- Four of these hold a motor plate at a fixed distance from a cast housing, in the roll drive of an angiography stand.
- Housing face at 0, plate's near face at 65 mm; both are flat and parallel.
- An M8 screw runs from plate to housing through the middle of each, pulled to about 10 kN.
- The motor's peak torque puts up to 0.8 kN sideways on the hardest-loaded one.
- All four must be alike in length, or the motor's hollow shaft is pulled askew.
- Room: 30 mm diameter round each screw.
- Indoors, partly visible, wiped.
- Need: 1,600 a year.

Equal length is the main demand, and a lathe faces both ends of a short bar part to length. I use 6061-T6 bar, turned to 20 mm outside with a 9 mm bore for the M8 screw, 65 mm long.

With 0.5 mm chamfers the end face is 19 mm across, or 220 mm² round the bore. The screw's 10 kN presses on it with 45 MPa. Held flat at both ends, the post bends most at its ends: 0.8 kN × 32.5 mm / 640 mm³ is about 41 MPa. Together that is 86 MPa, about a third of what this alloy yields at, so steel would only add weight.

The outside stays 5 mm inside the allowed room all round. At 1,600 a year a plain bushing with one diameter runs quickly from bar. Powder coating covers what shows.

The model, in CadQuery:

```python
"""Pod post."""

import cadquery as cq

TRUCK_GAP = 5

ARC_X = 145
RACE_H = 22
SLEEVE_X = ARC_X + TRUCK_GAP
GUIDE_X = SLEEVE_X - RACE_H - TRUCK_GAP
POD_X = 188
POD_POST_PROFILE = [(4.5, 0), (9.5, 0), (10, 0.5), (10, POD_X - GUIDE_X - 0.5), (9.5, POD_X - GUIDE_X), (4.5, POD_X - GUIDE_X)]

post = cq.Workplane("XZ").polyline(POD_POST_PROFILE).close().revolve(360, (0, 0, 0), (0, 1, 0))

result = post
```
